- Holds two proximity switches that tell a vehicle's lift where its stroke ends.
- Datum: the top of a removable floor plate, under the axis of a vertical rod; y away from the rod.
- The rod's collar, 30 mm across, passes the switches. Their faces must stand 2 mm from it, at y = 17.
- Switches: M12 x 1, 60 mm long, lying along y, 23 and 89 mm above the plate, each held by two nuts 17 mm across flats and 4 thick.
- Fixing: M5 threads in the plate, wherever a key reaches them from above with the switches fitted.
- Room: y up to 94, 103 mm high; to one side of the rod's axis 21 mm, but only 18 mm from 91 mm up, where a rail of the welded frame runs.
- Load: only vibration and a tug on a cable. Dry, indoors.
- 200 a year.

Both switches lie one above the other, so a single upright can hold them. I bend an angle from 3 mm DC01: 35 mm wide, with an upright 100 mm high, just under the 103 mm limit, and a 32 mm foot. At 17.5 mm to either side it keeps within the 21 mm allowed lower down, but from 91 mm up that width would clear the frame's rail by only 0.5 mm, which a welded frame can easily use up. So from 80 mm up the upright is only 30 mm wide, which leaves 3 mm and still backs the upper switch's nuts all round.

The upright stands at y = 34, which leaves 17 mm of each switch in front for its nut and for setting the gap. The holes are 12.5 mm, so the M12 bodies slide through and their two nuts fix the distance.

The foot runs away from the rod, under the switches. A central screw would be hidden below them. Two 5.5 mm holes, 11.5 mm to either side and 20 mm from the upright's face, put the screw heads just outside the 12 mm bodies, where a key comes straight down.

CAD program (build123d, mm):

```python
"""Limit bracket. Its y = 0 is the upright's front face, which stands at y = 34 from the rod's axis; z = 0 is the plate's top."""

from build123d import *

SIDES = (1, -1)
CLEAR = {3: 3.4, 4: 4.5, 5: 5.5, 6: 6.6, 8: 9, 10: 11}  # clearance holes, ISO 273
LENGTH = 1040
PROBE_HOLE = 12.5
LIMIT_HEIGHTS = (23, 89)
BRACKET_T = 3
LIMIT_BRACKET, LIMIT_FEET = (35, 100, 32), [(s * 11.5, 20) for s in SIDES]
LIMIT_TOP_W, LIMIT_TOP_Z = 30, 80  # the upright's narrow top, and where it begins


def offset_line(points, t):
    """The corners of a line that runs t to the left of the given one."""
    ways = [(Vector(b) - Vector(a)).normalized() for a, b in zip(points, points[1:])]
    left = [Vector(-w.Y, w.X) for w in (ways[0], *ways, ways[-1])]
    return [Vector(p) + (a + b) * (t / (1 + a.dot(b))) for p, a, b in zip(points, left, left[1:])]


def folded(points, t, r):
    """The section of a bent strip: t thick to the left of the points, with inside radius r."""
    near, far = [Vector(p) for p in points], offset_line(points, t)
    with BuildSketch() as section:
        Polygon(*[(p.X, p.Y) for p in near + far[::-1]], align=None)
        for k in range(1, len(near) - 1):
            turns_left = (near[k] - near[k - 1]).cross(near[k + 1] - near[k]).Z > 0
            inside, outside = (far[k], near[k]) if turns_left else (near[k], far[k])
            fillet(section.vertices().sort_by_distance(inside)[0], r)
            fillet(section.vertices().sort_by_distance(outside)[0], r + t)
    return section.sketch


def holes(points, d, plane=Plane.XY, depth=None):
    """Round holes at points of a plane: right through, or so deep under it."""
    with BuildSketch(plane) as circles:
        with Locations(*points):
            Circle(d / 2)
    extrude(circles.sketch, amount=-(depth or LENGTH), both=not depth, mode=Mode.SUBTRACT)


def angle_section(high, foot, t):
    """An L with its heel at the origin, the foot along +x and the upright along +y."""
    return folded([(0, high), (0, 0), (foot, 0)], t, t)


X = Vector(1, 0, 0)
Y = Vector(0, 1, 0)
size = LIMIT_BRACKET
t = BRACKET_T
feet = LIMIT_FEET
upright = [(0, z) for z in LIMIT_HEIGHTS]
upright_d = PROBE_HOLE
heel = 0
way = 1

wide, high, foot = size
with BuildPart() as angle:
    extrude(Plane((0, heel + t * (way < 0), 0), x_dir=way * Y, z_dir=way * X) * angle_section(high, foot, t), amount=wide / 2, both=True)
    with Locations(*[(s * LIMIT_TOP_W, 0, LIMIT_TOP_Z) for s in SIDES]):
        Box(LIMIT_TOP_W, foot, high, align=(Align.CENTER, Align.CENTER, Align.MIN), mode=Mode.SUBTRACT)  # clears the frame's rail
    if feet:
        holes(feet, CLEAR[5])
    holes(upright, upright_d, Plane.XZ)

result = angle.part
```
